Splash from a foundry must not reach the harness where it crosses a robot's turning shoulder, and this piece covers that crossing. It seats through a gasket on a flat steel floor, outlined by radius 150 mm about the shoulder axis and radius 72 about a duct at (-280, -175) from it, x forward and z up, joined by tangents; the floor has M5 threads at radius 144 at -52, -10, 32, 74 and 116°, and three on each straight side, at 1/6, 1/2 and 5/6 of the line from radius 144 about the axis to radius 66 about the duct, at -72° and at 136°. Four M6 screws reach the duct at radius 62 about its centre, at 125, 180, 235 and 290°; inside, a clip 36 mm high stands up to 110 mm from the axis, and 200 covers are needed yearly.

A hollow shape with a large round end and a small one is costly to fold and weld, but simple to cast. I choose A356, sand-cast over one core, since 200 a year does not pay for a permanent die.

The body is 50 mm high with a 5 mm roof and walls of 5 mm measured level, or 4.6 mm square to their slope round the shoulder, which leaves 45 mm inside for the 36 mm clip and the moving harness. Its radius falls from 138 to 118 mm at the shoulder and from 50 to 45 mm at the duct, so it draws freely from the mould. The roof's edge is rounded to 16 mm.

The flange follows the floor and is 8 mm thick. Its underside is milled for the gasket. Each of the fifteen screws gets a 13 mm spot face that leaves 6.5 mm under the head, so heads sit square on a rough casting.

CAD program (CadQuery, mm):

```python
"""Cable cover, drawn where it sits on the robot: x forward, z up, y out of the floor into the cover.

The shoulder axis runs along y at x 150, z 565; the flange's milled face lies at y 273.2.
"""

import math
import cadquery as cq


def polar(d, angles, at=(0, 0)):
    """Points on a circle, at the given angles."""
    return [(at[0] + d / 2 * math.cos(math.radians(a)), at[1] + d / 2 * math.sin(math.radians(a))) for a in angles]


def along(a, b, n):
    """Screw places evenly spread on a side."""
    return [(a[0] + (b[0] - a[0]) * (k + 0.5) / n, a[1] + (b[1] - a[1]) * (k + 0.5) / n) for k in range(n)]


SHOULDER_OUT = 150
SHOULDER_H = 565
J2_AT = (SHOULDER_OUT, SHOULDER_H)
CLEAR = {5: 5.5, 6: 6.6}
GASKET_GAP = 1.6
COVER_FLANGE = 8
COVER_SEAT = 6.5
DUCT_AT = (-130, 390)
DUCT_END = 266
DUCT_FLANGE_D = 144
DUCT_SCREWS = polar(124, (125, 180, 235, 290), DUCT_AT)
TRAY_R, TRAY_TAIL_R, TRAY_DEPTH, TRAY_WALL, TRAY_LEAN = 138, 50, 50, 5, 10
TRAY_FLANGE_R = 150
TRAY_FLOOR_T = 4
TRAY_FLOOR = DUCT_END + GASKET_GAP + TRAY_FLOOR_T  # the face of the floor that looks into the cover
TRAY_FACE = TRAY_FLOOR + GASKET_GAP
TRAY_SIDES = [(polar(2 * TRAY_FLANGE_R - 12, [angle], J2_AT)[0], polar(DUCT_FLANGE_D - 12, [angle], DUCT_AT)[0]) for angle in (-72, 136)]
TRAY_SCREWS = polar(2 * TRAY_FLANGE_R - 12, range(-52, 117, 42), J2_AT) + [p for a, b in TRAY_SIDES for p in along(a, b, 3)]


def plane(level):
    """The workplane across y. Its coordinates are (x, z)."""
    return cq.Workplane("XZ", origin=(0, level, 0))


def link_sketch(level, a, a_r, b, b_r):
    """Two circles and the tangents between them."""
    heading = math.degrees(math.atan2(b[1] - a[1], b[0] - a[0]))
    spread = math.degrees(math.acos((a_r - b_r) / math.dist(a, b)))
    first = polar(2 * a_r, (heading + spread, heading + 180, heading - spread), a)
    second = polar(2 * b_r, (heading - spread, heading, heading + spread), b)
    return (
        plane(level)
        .moveTo(*first[0])
        .threePointArc(first[1], first[2])
        .lineTo(*second[0])
        .threePointArc(second[1], second[2])
        .close()
    )


def tray_body(wall):
    lean = TRAY_LEAN * (TRAY_DEPTH - wall) / TRAY_DEPTH
    sections = [
        link_sketch(TRAY_FACE + rise, J2_AT, TRAY_R - wall - 2 * less, DUCT_AT, TRAY_TAIL_R - wall - less / 2).val()
        for rise, less in ((0, 0), (TRAY_DEPTH - wall, lean))
    ]
    body = cq.Workplane(obj=cq.Solid.makeLoft(sections, True))
    return body.faces(">Y").edges().fillet(16 - wall)


def cable_cover_casting():
    flange = link_sketch(TRAY_FACE, J2_AT, TRAY_FLANGE_R, DUCT_AT, DUCT_FLANGE_D / 2).extrude(-COVER_FLANGE, taper=3)
    return tray_body(0).union(flange).cut(tray_body(TRAY_WALL))


part = (
    cable_cover_casting()
    # duct screw holes
    .copyWorkplane(plane(TRAY_FACE))
    .pushPoints(DUCT_SCREWS)
    .hole(CLEAR[6], COVER_FLANGE)
    # floor screw holes
    .copyWorkplane(plane(TRAY_FACE))
    .pushPoints(TRAY_SCREWS)
    .hole(CLEAR[5], COVER_FLANGE)
)

# screw seats
seats = (
    plane(TRAY_FACE + COVER_FLANGE)
    .pushPoints(DUCT_SCREWS + TRAY_SCREWS)
    .circle(13 / 2)
    .extrude(COVER_FLANGE - COVER_SEAT)
)

result = part.cut(seats)
```
